Each end of a ball-guided slider needs a wiper that keeps dust out of the two grooves it runs along.

- Datum: slider's centreline, at the height of the balls' centres.
- Grooves: one on each side, shaped for 4 mm balls whose centres run at y ±21. The groove edges lie in flat faces at y ±21.5. At its root each groove has a relief, 1.5 high, that reaches y ±24.25.
- The wiper sits between a plastic cap, 7.2 mm high, and a steel plate, 41 x 7.2. Steel sleeves hold these two 1.3 mm apart.
- The sleeves, 5 mm outside, pass through the wiper at y ±4.5.
- The wiper must also press the cap home against the slider, since no screw head bears on the cap.
- Greased, at 250 mm/s, over 1,050 mm of travel; 600 a year.

Grease and sliding contact point to nitrile rubber. The shape is the same through its thickness, so it is cut from sheet and needs no mould.

The sheet is 1.5 mm thick in a gap of 1.3. The plate stops on the sleeves, which squeezes the rubber by 13%, and that squeeze is the spring that pushes the cap home. Stock sheet can run 0.2 thin, which would leave no squeeze, so it is ordered or picked at 1.4 to 1.6 thick, for a squeeze of 7 to 19%. The holes are 5.2 for the 5 mm sleeves.

The middle part is 41 wide and 7.2 high, like the plate, so it is backed all over and stays 1 mm clear of the flat faces. On each side a rounded lip, 4.6 high, reaches out to y 23.3. That is 0.3 beyond the outline of a ball, enough to press on the groove's flanks. The corners are R2.2, so the lip follows the groove's flanks closely. Alone it would leave a gap 1.5 high and 0.95 deep in the relief at the root, and dust could pass along it. So each lip has a tongue at mid-height, 1.7 high with a round end, that reaches y 24.5. The tongue is 0.1 oversize above and below, and 0.25 at its end. The holes let the wiper sit 0.1 to one side on its sleeves, which still leaves 0.15 there. How much drag the lips add, and how long they last, is to be tested.

The part in FreeCAD (millimetres):

```python
"""Wiper, drawn flat: x here is the brief's y, y is up, and z runs through the thickness, away from the cap."""

import math
import FreeCAD as App
import Part
from FreeCAD import Vector

BALL_D = 4
LOAD_Y = 21
SLIDER_W = 41
RETURN_CAP_H = 3.6
RETURN_SCREW_Y = 4.5
WIPER_T = 1.5
WIPER_LIP = 0.3
WIPER_TONGUE = (3.5, 1.7)  # fills the relief at the groove's root: reach from the balls' centre, and height
WIPER_HOLE_D = 5.2


def both_sides(half):
    """A symmetric outline from the corners of its right half, bottom to top."""
    return half + [(-c[0], *c[1:]) for c in half[::-1]]


def outline(corners):
    """A face from corners (u, v) or (u, v, radius)."""
    points = [Vector(c[0], c[1], 0) for c in corners]
    bends = []
    for i, c in enumerate(corners):
        p = points[i]
        if len(c) < 3:
            bends.append([p])
            continue
        r = c[2]
        back = (points[i - 1] - p).normalize()
        ahead = (points[(i + 1) % len(points)] - p).normalize()
        half_angle = back.getAngle(ahead) / 2
        reach = r / math.tan(half_angle)
        middle = p + (back + ahead).normalize() * (r / math.sin(half_angle) - r)
        bends.append([p + back * reach, middle, p + ahead * reach])
    edges = []
    for i, bend in enumerate(bends):
        edges.append(Part.LineSegment(bends[i - 1][-1], bend[0]).toShape())
        if len(bend) == 3:
            edges.append(Part.Arc(*bend).toShape())
    return Part.Face(Part.Wire(edges))


def wiper_screws():
    return [(s * RETURN_SCREW_Y, 0) for s in (-1, 1)]


def wiper_outline():
    """With a round lip at each end that sweeps the raceway's groove."""
    side, lip = SLIDER_W / 2, BALL_D / 2 + WIPER_LIP
    lower = [(side, -RETURN_CAP_H, 0.5), (side, -lip), (LOAD_Y + lip, -lip, lip - 0.1)]
    return both_sides(lower + [(c[0], -c[1], *c[2:]) for c in lower[::-1]])


def wiper_tongues():
    """One bar through the wiper, with a tongue at each end."""
    tip, r = LOAD_Y + WIPER_TONGUE[0], WIPER_TONGUE[1] / 2
    x = tip - r
    return Part.Face(Part.Wire([
        Part.LineSegment(Vector(-x, -r, 0), Vector(x, -r, 0)).toShape(),
        Part.Arc(Vector(x, -r, 0), Vector(tip, 0, 0), Vector(x, r, 0)).toShape(),
        Part.LineSegment(Vector(x, r, 0), Vector(-x, r, 0)).toShape(),
        Part.Arc(Vector(-x, r, 0), Vector(-tip, 0, 0), Vector(-x, -r, 0)).toShape(),
    ]))


thickness = Vector(0, 0, WIPER_T)
wiper = outline(wiper_outline()).extrude(thickness)
wiper = wiper.fuse(wiper_tongues().extrude(thickness)).removeSplitter()
for x, y in wiper_screws():
    wiper = wiper.cut(Part.makeCylinder(WIPER_HOLE_D / 2, WIPER_T + 2, Vector(x, y, -1)))

result = wiper
Part.show(result)
```
